The hollow iron base of a welding robot is open underneath, and seven cables and a hose lie in a loop inside it. We need a part that shuts this opening against dust and carries the loop, up to 5 kg. The opening is 306 mm across; round it is a machined seat 6 mm above the foot's sole, with four M4 threads on a 344 mm circle, at 45 degrees to the foot's sides. The recess for the seat can follow your outline, but stay 8 mm clear of two 12 mm dowel holes at 150 mm forward and 120 to either side of the centre. Nothing may reach below the sole, and in the middle the plate under the robot rises 1 mm above it, over a 160 mm square. The robot stands indoors; 300 are needed a year.

This is a flat cover with a light load, so it is laser-cut from 3 mm S235 and zinc plated. No forming is needed.

The disc has a radius of 157 mm and laps the opening's edge by 4 mm all round. The screws sit further out, so the outline grows four ears of 10 mm radius there. A full disc out to the screws would need a larger recess and run close to the dowel holes; the ears stay 11 mm from them.

Hung in the 6 mm recess, the plate ends 3 mm above the sole. That leaves room for M4 button heads, which are 2.2 mm high, and 2 mm over the raised middle. Under 50 N in the centre, 3 mm steel of this span sags a few tenths of a millimetre, so it does not touch.

The part in build123d (millimetres):

```python
"""Bottom plate."""

import math
from build123d import *

def ring(count, pcd, start=0.0, centre=(0, 0)):
    return [polar(pcd / 2, start + 360 * k / count, centre) for k in range(count)]


def polar(radius, angle, centre=(0, 0)):
    return centre[0] + radius * math.cos(math.radians(angle)), centre[1] + radius * math.sin(math.radians(angle))


CLEAR = {3: 3.4, 4: 4.5, 5: 5.5, 6: 6.6, 8: 9.0, 10: 11.0, 16: 18.0}
BOTTOM_T, BOTTOM_SUNK, BOTTOM_SCREWS = 3, 6, ring(4, 344, 45)  # a plate shuts the base underneath and carries the leads
BOTTOM = [circle for at in BOTTOM_SCREWS for circle in ((*at, 10), (0, 0, 157))]
WAY = {"+X": Vector(1, 0, 0), "-X": Vector(-1, 0, 0), "+Y": Vector(0, 1, 0), "-Y": Vector(0, -1, 0), "+Z": Vector(0, 0, 1), "-Z": Vector(0, 0, -1)}


def sign(way):
    return 1 if way[0] == "+" else -1


def point(way, at, uv):
    return Vector(*{"X": (at, *uv[:2]), "Y": (uv[0], at, uv[1]), "Z": (*uv[:2], at)}[way[-1]])


def seat(way, at=0.0, uv=(0, 0), turn=0.0):
    """The place of a piece whose z axis looks along way."""
    return Location(Plane(point(way, at, uv), x_dir=(0, 1, 0) if way[1] == "X" else (1, 0, 0), z_dir=WAY[way])) * Rot(0, 0, turn)


def arcs(outline, inset=0.0):
    """For each circle of an outline: where the band meets it, passes it and leaves it, its radius and the angle that it turns."""
    circles = [(u, v, r - inset) for u, v, r in outline]
    normals = [math.degrees(math.atan2(b[1] - a[1], b[0] - a[0]) - math.acos((a[2] - b[2]) / math.dist(a[:2], b[:2]))) for a, b in zip(circles, circles[1:] + circles[:1])]
    found = []
    for k, (u, v, r) in enumerate(circles):
        sweep = (normals[k] - normals[k - 1]) % 360 - (360 if outline[k][2] < 0 else 0)
        found.append((*(polar(r, normals[k - 1] + sweep * share, (u, v)) for share in (0, 0.5, 1)), r, sweep))
    return found


def band(way, at, outline, inset=0.0):
    """The face inside an outline."""
    if len(outline) == 1:
        return Face(Wire.make_circle(outline[0][2] - inset, Plane(seat(way, at, outline[0]))))
    corners = [[point(way, at, p) for p in corner[:3]] for corner in arcs(outline, inset)]
    edges = [edge for a, b in zip(corners, corners[1:] + corners[:1]) for edge in (Edge.make_three_point_arc(*a), Edge.make_line(a[2], b[0]))]
    face = Face(Wire(edges))
    return face if face.normal_at().dot(WAY[way]) > 0 else -face


def prism(way, start, end, outline, inset=0.0):
    return Solid.extrude(band(way, start, outline, inset), WAY[way] * sign(way) * (end - start))


def plate(way, start, end, outline, *holes):
    """Adds a flat blank with (d, points) holes to the part that is being built."""
    add(prism(way, start, end, outline))
    for d, points in holes:
        add([prism(way, start, end, [(*p, d / 2)]) for p in points], mode=Mode.SUBTRACT)


with BuildPart() as part:
    plate("+Z", BOTTOM_SUNK - BOTTOM_T, BOTTOM_SUNK, BOTTOM, (CLEAR[4], BOTTOM_SCREWS))

result = part.part
```
